Customers bolt equipment to the sealed deck of an outdoor robot. This part is the fixing point between the two. Ten go on each robot, 200 a year.

Datum: the deck's upper surface, on the mount's axis.

- The deck is 10 mm thick there, with a through thread M16 × 1.5. A nut of that thread, 8 mm high, locks the part from below.
- A 32 × 2 mm O-ring lies in the deck, in a groove 1.6 mm deep that reaches 36.7 mm across. It has to be covered and squeezed.
- The flat land round the thread is 58 mm across.
- The payload is fixed from above with an M8 screw. Its underside must clear screw heads that stand 5.75 mm above the deck.
- One mount may have to carry the whole 490 N payload.
- No water may pass, with or without the M8 screw.

The payload's thread has to be blind, or each empty mount would be a leak. So the part is a solid stud with a flange, turned from 6061-T6 bar in two chuckings; then its hexagon is milled and it is anodised.

The flange is 52 mm across and 4 mm thick, covers the O-ring groove and stays on the land. A 27 mm hexagon, 6 mm high, takes a spanner and lifts the payload to 10 mm, which is 4.25 mm above the screw heads.

The stud reaches 19 mm down: through the deck, through the nut, and 1 mm beyond. A relief under the flange lets it seat fully.

The M8 thread is 12 mm deep and ends inside the stud. The weakest section is the relief, 13.6 mm outside and 8 mm inside: 490 N / 95 mm² = 5 MPa, which leaves room for jolts and sideways loads.

CAD program (CadQuery, mm):

```python
"""Deck mount."""

import math

import cadquery as cq

PITCH = {3: 0.5, 4: 0.7, 5: 0.8, 6: 1.0, 8: 1.25, 10: 1.5, 12: 1.75}
TAP_DRILL = {3: 2.5, 4: 3.3, 5: 4.2, 6: 5.0, 8: 6.8, 10: 8.5, 12: 10.2}
TAPPED = {"cover": (5, 8.3), "clip": (4, 6.3), "guard": (5, 10), "lid": (4, 8), "bezel": (4, 8.6), "port": (4, 7.5), "mount": (8, 12), "hub": (5, 12),
          "panel": (5, 7.2), "cup": (6, 14.5), "arm": (8, 15), "beam": (6, 14), "clamp": (6, 12), "bridge": (6, 15.5), "axle": (8, 13), "post": (5, 12), "wheel": (6, 9.5)}
MOUNT_D, MOUNT_T, MOUNT_AF, MOUNT_HEX = 52, 4, 27, 6
MOUNT_THREAD = (16, 1.5)
MOUNT_RELIEF = (13.6, 2.5)
MOUNT_STUD = 19


def core_depth(d, depth):
    """How deep the tap drill goes for a blind thread."""
    return depth + 1.5 * PITCH[d] + 0.1


def drill(body, d, depth):
    return body.faces(">Z").workplane(origin=(0, 0, 0)).hole(d, depth)


def tap(body, d, depth):
    """Blind threads, with the tap drill's run-out under them."""
    body = drill(body, d, depth)
    return drill(body, TAP_DRILL[d], core_depth(d, depth))


def turned(profile):
    """A solid of revolution about Z from (diameter, z) points."""
    return (
        cq.Workplane("XZ")
        .polyline([(d / 2, z) for d, z in profile])
        .close()
        .revolve(360, (0, 0, 0), (0, 1, 0))
    )


def mount_profile():
    """Origin on the deck."""
    d, (relief_d, relief_l), top = MOUNT_THREAD[0], MOUNT_RELIEF, MOUNT_T + MOUNT_HEX
    return [(0, -MOUNT_STUD), (d - 2, -MOUNT_STUD), (d, 1 - MOUNT_STUD), (d, -relief_l), (relief_d, -relief_l), (relief_d, 0), (MOUNT_D, 0), (MOUNT_D, MOUNT_T - 1),
            (MOUNT_D - 2, MOUNT_T), (MOUNT_AF + 5, MOUNT_T), (MOUNT_AF + 5, top - 1), (MOUNT_AF + 3, top), (0, top)]


around_hexagon = (
    cq.Workplane("XY", origin=(0, 0, MOUNT_T))
    .circle(MOUNT_D / 2)
    .polygon(6, MOUNT_AF / math.cos(math.pi / 6))
    .extrude(MOUNT_HEX)
)

mount = turned(mount_profile()).cut(around_hexagon)
mount = tap(mount, *TAPPED["mount"])  # takes the payload's M8 screw

result = mount
```
